- Joins the rear cabinet frame of a die bonder to a tube that sticks out from the base frame. The cabinet frame must be removable.
- Datum: x 0 on the front face of the cabinet's bottom rail, positive to the rear; y 0 in the tube's middle; z 0 at the tube's underside.
- Tube: 80 x 80 x 4 mm, coming from the front. Its length is cut to suit this part.
- Rail: 30 x 30 x 4 mm, z 0 to 30, running across. Its front wall has 6.6 mm holes at y ±55, z 15, reached from the rear through larger holes.
- A floor sheet lies directly under z 0.
- Load: 1.2 kN down, half of a cabinet estimated at 240 kg.
- Indoors, dry. Two per machine, 24 a year.

Screws come from the rear, and a loose nut in front would be awkward to hold, so the threads belong in this part. I close the tube's end with a plate of S235, 140 x 80 x 12 mm, laser cut and welded on.

Two M6 threads sit at ±55 mm, 15 mm outside the tube's sides, which keeps them clear of the weld. An M6 x 16 screw loses 4 mm in the rail's wall and fills the 12 mm of thread, twelve turns. Each screw carries 0.6 kN in shear, or 600 N / 20 mm² = 30 MPa.

The plate is as high as the tube and covers its whole end. It must not reach lower, because the floor sheet lies there. The width leaves 15 mm from each thread's centre to the edge. Corners are rounded to 3 mm and the cut edges tumbled before welding.

CAD program (CadQuery, mm):

```python
"""End plate."""

import cadquery as cq

POST = 30
TUBE = 80
PAD_T = 12
END_PLATE_PITCH = 110

result = (
    cq.Workplane("YZ")
    .center(0, TUBE / 2)
    .rect(END_PLATE_PITCH + 30, TUBE)
    .extrude(-PAD_T)
    .edges("|X")
    .fillet(3)
    .faces(">X")
    .workplane(origin=(0, 0, POST / 2))
    .pushPoints([(-END_PLATE_PITCH / 2, 0), (END_PLATE_PITCH / 2, 0)])
    .hole(6)
)
```
